On a gantry machine an energy chain follows the carriage behind the beam. Its moving end needs a carrier on the back of the carriage's column, 150 a year.

Datum: the column's back face, its centre line, and the height of two M5 threads in that face at x = -40 and 70.

- The chain comes from the right. It is 58 mm wide and runs 70 to 128 mm behind the face.
- Its end bracket stands 24 mm above datum height, on two M4 screws from above at x = 60.5, 85 and 113 mm behind the face. The underside can't be reached with a nut.
- Cables leave the bracket at x = 48. Some enter the column by an 80 x 40 slot at x = -8, 49 mm up. A fibre turns upward with 100 mm radius, as far as x = -53.
- Chain and cables weigh about 1 kg and are jerked at 21 m/s².
- Cables must not slip off.
- Two of them feed 230 V motors, so the carrier must be earthed. The M5 threads sit in earthed metal.

The cables need a floor from the chain's bracket to the fibre's turn, with edges to keep them in. I make it as a tray of 3 mm DC01 sheet, laser cut and bent, 162 mm long and reaching 135 mm behind the column.

A foot bends down against the column for the two M5 screws. The rear edge and the left end turn up 41 mm above the floor. The right end stays open, as the chain enters there. The side at the column needs no lip, since the column closes it.

The load is small: 10 N of weight at 0.1 m and 21 N of jerk at 0.02 m make 1.4 N m, or about 6 MPa at the foot's bend. Stiffness under a jerking chain is worth more, and 3 mm also gives the pressed-in M4 nuts a firm seat. Their two holes are 5.4 mm. Powder coat protects it, except for a ring round each M5 hole. That is masked and stays bare under the screw's head, so that the screws earth the tray.

CAD program (FreeCAD, mm):

```python
"""Chain duct. Carries the X chain's moving end.

The origin lies on the column's centre line, 210 in front of its back face and 110.5 below the two M5 threads. X runs right, Y back, Z up.
"""

import math
import FreeCAD as App
import Part
from FreeCAD import Vector

BACK = Vector(0, 1, 0)
UP = Vector(0, 0, 1)

CLEARANCE = {3: 3.4, 4: 4.5, 5: 5.5, 6: 6.6, 8: 9, 10: 11}
CLINCH_SHANK = {4: 5.4, 5: 6.4}
GUIDE_TOP = 30
RACK_DEPTH = 50  # from the gearbox's face to the rack's seat
MOTOR_PLATE = (112, 100, 12)
ANCHOR_T = 4
ANCHOR_DROP = 18.5
DUCT_T = 3  # all sheet that carries a chain

# Links in the upper run as drawn, and hinges in the bend
CHAIN_PITCH, CHAIN_BEND, CHAIN_UPPER = 55, 6, 8
CHAIN_RISE = round(CHAIN_PITCH / math.tan(math.pi / 2 / CHAIN_BEND), 1)
CHAIN_SCREWS = [Vector(x, -32, ANCHOR_T - ANCHOR_DROP) for x in (-14, 14)]
PLATE_T = 20
BEAM_H = 160
X_TRAY_Z = -71
X_CHAIN_AT = Vector(505, 259, X_TRAY_Z + ANCHOR_DROP + CHAIN_RISE / 2)
X_CHAIN_PLACE = App.Placement(X_CHAIN_AT, App.Rotation(UP, -90))
X_CHAIN_END = X_CHAIN_PLACE.multVec(Vector(0, (0.5 - CHAIN_UPPER) * CHAIN_PITCH, CHAIN_RISE / 2))
CARRIAGE_Y = -GUIDE_TOP - PLATE_T
COLUMN_X = 100
COLUMN_Y = 210
PINION_Z = BEAM_H / 2 + RACK_DEPTH
SHELF_T = 15
SHELF_MID = PINION_Z - MOTOR_PLATE[2] - SHELF_T / 2
SHELF_Z = (SHELF_MID - SHELF_T / 2, SHELF_MID + SHELF_T / 2)
DUCT_X, DUCT_Y, DUCT_TOP = (-62, COLUMN_X), X_CHAIN_AT.y - CARRIAGE_Y + 36, 175
DUCT_Z = X_TRAY_Z + CHAIN_RISE
DUCT_SCREWS = [Vector(x, COLUMN_Y + DUCT_T, SHELF_MID) for x in (-40, 70)]


def rounded(corners):
    """The outline through corners (point, radius); the last corner is sharp."""
    edges, at = [], corners[-1][0]
    for i, (point, radius) in enumerate(corners):
        if not radius:
            edges.append(Part.LineSegment(at, point).toShape())
            at = point
            continue
        a = (corners[i - 1][0] - point).normalize()
        b = (corners[i + 1][0] - point).normalize()
        half = a.getAngle(b) / 2
        start = point + a * (radius / math.tan(half))
        middle = point + (a + b).normalize() * (radius / math.sin(half) - radius)
        end = point + b * (radius / math.tan(half))
        edges.append(Part.LineSegment(at, start).toShape())
        edges.append(Part.Arc(start, middle, end).toShape())
        at = end
    return Part.Face(Part.Wire(edges))


def bent(points, t, width):
    """Bent sheet of thickness t, lying to the left of the line through points as seen against the vector width; the inner radius is t."""
    normal = Vector(width).normalize()
    lefts = [normal.cross(b - a).normalize() for a, b in zip(points, points[1:])]
    near, far = [], []
    for point, a, b in zip(points, lefts[:1] + lefts, lefts + lefts[-1:]):
        turn, other = a.cross(b).dot(normal), point + (a + b) * (t / (1 + a.dot(b)))
        bend = abs(turn) > 0.01
        near.append((point, t + t * (turn > 0) if bend else 0))
        far.append((other, t + t * (turn < 0) if bend else 0))
    return rounded(near + far[::-1]).extrude(width)


under, edge = DUCT_Z - DUCT_T, 2 * DUCT_T + 1

x = DUCT_X[0] + edge
duct = bent(
    [
        Vector(x, COLUMN_Y + DUCT_T, SHELF_Z[0]),
        Vector(x, COLUMN_Y + DUCT_T, under),
        Vector(x, DUCT_Y, under),
        Vector(x, DUCT_Y, DUCT_TOP),
    ],
    DUCT_T,
    Vector(DUCT_X[1] - x, 0, 0),
)

y = COLUMN_Y + edge
side = bent(
    [
        Vector(DUCT_X[1], y, under),
        Vector(DUCT_X[0], y, under),
        Vector(DUCT_X[0], y, DUCT_TOP),
    ],
    DUCT_T,
    Vector(0, DUCT_Y - edge - y, 0),
)
duct = duct.fuse(side).removeSplitter()

# Clearance holes
for point in DUCT_SCREWS:
    duct = duct.cut(Part.makeCylinder(CLEARANCE[5] / 2, 16, point, -BACK))

# Holes for the nuts that take a set of screws in thin sheet
chain_end = App.Placement(X_CHAIN_END - Vector(0, CARRIAGE_Y, 0), X_CHAIN_PLACE.Rotation)
for point in CHAIN_SCREWS:
    duct = duct.cut(Part.makeCylinder(CLINCH_SHANK[4] / 2, 10, chain_end.multVec(point), -UP))

result = duct
Part.show(result)
```
